Water on a firefighting drone runs through a rubber hose into the rear of a long aluminium lance, then out of a 6 mm nozzle at its far end. Design the fitting between hose and lance.

- Lance: anodised 6061-T6 tube of 22 mm outside, with an internal M20 x 1 thread, 18 mm deep. It has no flats, and two pinch clamps hold it.
- Hose: 13 mm inside, 21 mm outside, squeezed on by a crimp ferrule 24 mm long.
- Flow: up to 1.26 l/s at 10 bar, with as little loss as practical.
- The joint must come apart with an ordinary spanner, without twisting the hose off.
- It stays wet between flights.
- 60 a year.

Everything about this fitting is round except the spanner's grip, so it is turned, with two flats milled on. Brass C360 cuts cleanly, takes a fine thread well and doesn't rust. Sealant keeps water out of the thread, but not out of the lance's bore, where it would stand against both metals and eat the aluminium next to the brass. So the fitting is made of aluminium 6061-T6, anodised like the lance.

The hose end is 28 mm long, enough for the ferrule, with three ridges 13.8 mm across that bite into the 13 mm hose. Its bore is 9 mm, which leaves 2 mm of wall under the crimp. That bore has 2.25 times the nozzle's area, so the water runs at 20 m/s here against 45 m/s in the jet.

Toward the lance the bore opens to 16 mm. A short cone 140 degrees wide would be so blunt that it works like a sudden step and loses about 0.9 bar at full flow. So the bore opens through a taper of 14 degrees, 28.5 mm long, that reaches 16 mm at the thread's tip; that loses about a third as much. The thread is 16 mm long, within the 18 mm available, so the 26 mm collar seats on the tube's end. Flats 22 mm apart on that collar take the spanner. The lance is smooth, so the sealant's grip is broken first, with the lance still clamped: a small part of a turn does it, which the hose can take. Then the clamps are loosened, and the spanner holds the fitting while the lance is turned off it by hand.

The part in FreeCAD (millimetres):

```python
"""Hose tail, of aluminium 6061-T6, anodised like the lance."""

from math import radians, tan

import FreeCAD as App
import Part
from FreeCAD import Vector

LANCE_THREAD = 20
LANCE_PITCH = 1
LANCE_THREAD_L = 16
HOSE_BORE = 13
BARB_L = 28
TAIL_COLLAR = 24
TAIL_BORE = 9


def turned(*profile):
    """A half section through (r, z) points, to be revolved about z."""
    points = [Vector(r, 0, z) for r, z in profile]
    return Part.Face(Part.makePolygon(points + points[:1]))


def stub(d, pitch, length):
    """(r, z) of a male thread below z = 0, from its chamfered tip to its relief."""
    root = d / 2 - 0.75 * pitch
    return [(root, -length), (d / 2, 0.75 * pitch - length), (d / 2, -3), (root, -3), (root, 0)]


TAIL_PROFILE = [(13, 0), (13, TAIL_COLLAR - 1), (12, TAIL_COLLAR), (HOSE_BORE / 2, TAIL_COLLAR),
                *[spot for z in (8, 15, 22) for spot in ((HOSE_BORE / 2, TAIL_COLLAR + z - 1), (HOSE_BORE / 2 + 0.4, TAIL_COLLAR + z), (HOSE_BORE / 2, TAIL_COLLAR + z + 4))],
                (HOSE_BORE / 2 - 0.5, TAIL_COLLAR + BARB_L)]
TAIL_FLATS = 22
FLATS_SPAN = (6, 18)
END_BORE = 16
profile = TAIL_PROFILE
bore = TAIL_BORE
flats = TAIL_FLATS

inside = [(0, END_BORE / 2 / tan(radians(7)) - LANCE_THREAD_L), (END_BORE / 2, -LANCE_THREAD_L)]  # a 14 degree taper opens the narrow bore toward the thread's tip
section = turned(*inside, *stub(LANCE_THREAD, LANCE_PITCH, LANCE_THREAD_L), *profile, (0, profile[-1][1]))
p = section.revolve(Vector(0, 0, 0), Vector(0, 0, 1), 360)
p = p.cut(Part.makeCylinder(bore / 2, LANCE_THREAD_L + profile[-1][1] + 2, Vector(0, 0, -LANCE_THREAD_L - 1)))
for s in (1, -1):
    p = p.cut(Part.makeBox(30, 10, FLATS_SPAN[1] - FLATS_SPAN[0],
                           Vector(-15, s * (flats / 2 + 5) - 5, FLATS_SPAN[0])))

result = p
Part.show(result)
```
